One shaft winds both legs of a leaping robot, and both must be released together. Five a year.

Distances are from the gearbox's middle. The walls have inner faces at 3.5 mm and outer faces at 4.5 mm on each side, with 2.0 mm bores in which the shaft turns. The drive wheel's hub lies from 0.2 to 3.4 mm on the right. Its 2.8 mm bore has two opposite lugs that drive on faces 1.05 mm from the axis and leave the shaft free to run 25 degrees ahead.

Outside each wall, from 5.7 to 10.9 mm, a plastic pinion is pressed on. Its bore is 1.5 mm with a flat 0.6 mm from the axis. Both flats must face the same way. Each pinion takes 7 N at 7.6 mm from the middle, and the shaft passes 40 N mm. Stay within 11.5 mm, since the leg's pivot begins just beyond.

Phase is what matters most, so both ends belong to one piece of metal. Seven newtons on a pinion, 1.9 mm out from the stub's shoulder, bends the flatted stub with 13 N mm, some 43 MPa. Aluminium 7075 has ample strength and little weight.

The middle is a 2.75 mm barrel, 6.8 mm long, which leaves 0.1 mm of end play at each wall. Two flats 1.025 mm from the axis take the wheel's lugs. They stop 0.2 mm right of the middle, and the full barrel beyond keeps the wheel in its place. The free 25 degrees are in the wheel's bore, so the shaft needs only plain flats.

The journals are 1.95 mm, for running clearance in the walls. The stubs are 1.53 mm with a flat at 0.615 mm, a light press in the pinions. The shaft is turned from each end, then both stubs' flats are milled in one set-up. Black anodising finishes it.

The model, in FreeCAD:

```python
"""Cross shaft. z runs to the right from the gearbox's middle. The stubs' flats face +x, and keep both pinions in phase. The drive wheel turns the two flats on the barrel."""

import FreeCAD as App
import Part
from FreeCAD import Vector

RUNNING = 0.05
LEAD_IN = 0.2
END_FLOAT = 0.1
INSIDE = 7
STACK = INSIDE - 2 * END_FLOAT  # the barrel's length, which fills the box from wall to wall but for the end play
OUTPUT_HUB_L = 3.2
BARREL_D, BARREL_FLAT = 2.8, 1.05  # the drive wheel's bore and lugs, in which the cross shaft runs; flats are measured from the axis
JOURNAL_D, STUB_D, STUB_FLAT, STUB_X = 2, 1.5, 0.6, 5.7
SECTOR_L = 5.2
SHAFT_GRIP = 0.03


def section(points):
    corners = [Vector(r, 0, z) for r, z in points]
    return Part.Face(Part.makePolygon(corners + corners[:1]))


CROSS_END = STUB_X + SECTOR_L + LEAD_IN
CROSS_HALF = [((STUB_D + SHAFT_GRIP) / 2 - LEAD_IN, CROSS_END), ((STUB_D + SHAFT_GRIP) / 2, CROSS_END - LEAD_IN), ((STUB_D + SHAFT_GRIP) / 2, STUB_X), ((JOURNAL_D - RUNNING) / 2 - 0.05, STUB_X), ((JOURNAL_D - RUNNING) / 2, STUB_X - LEAD_IN),
              ((JOURNAL_D - RUNNING) / 2, STACK / 2), ((BARREL_D - RUNNING) / 2 - 0.1, STACK / 2), ((BARREL_D - RUNNING) / 2, STACK / 2 - LEAD_IN)]

profile = section([(0, CROSS_END), *CROSS_HALF, *((r, -z) for r, z in reversed(CROSS_HALF)), (0, -CROSS_END)])
shaft = Part.makeSolid(profile.revolve(Vector(0, 0, 0), Vector(0, 0, 1), 360).Shells[0])

flats = [Part.makeBox(1, 3, 2 * SECTOR_L, Vector(STUB_FLAT + SHAFT_GRIP / 2, -1.5, side * (STUB_X + SECTOR_L) - SECTOR_L)) for side in (1, -1)]
for x in (BARREL_FLAT - RUNNING / 2, -(BARREL_FLAT - RUNNING / 2) - 1):
    flats.append(Part.makeBox(1, 3, OUTPUT_HUB_L, Vector(x, -1.5, STACK / 2 - OUTPUT_HUB_L)))

for flat in flats:
    shaft = shaft.cut(flat)

result = shaft.removeSplitter()
Part.show(result)
```
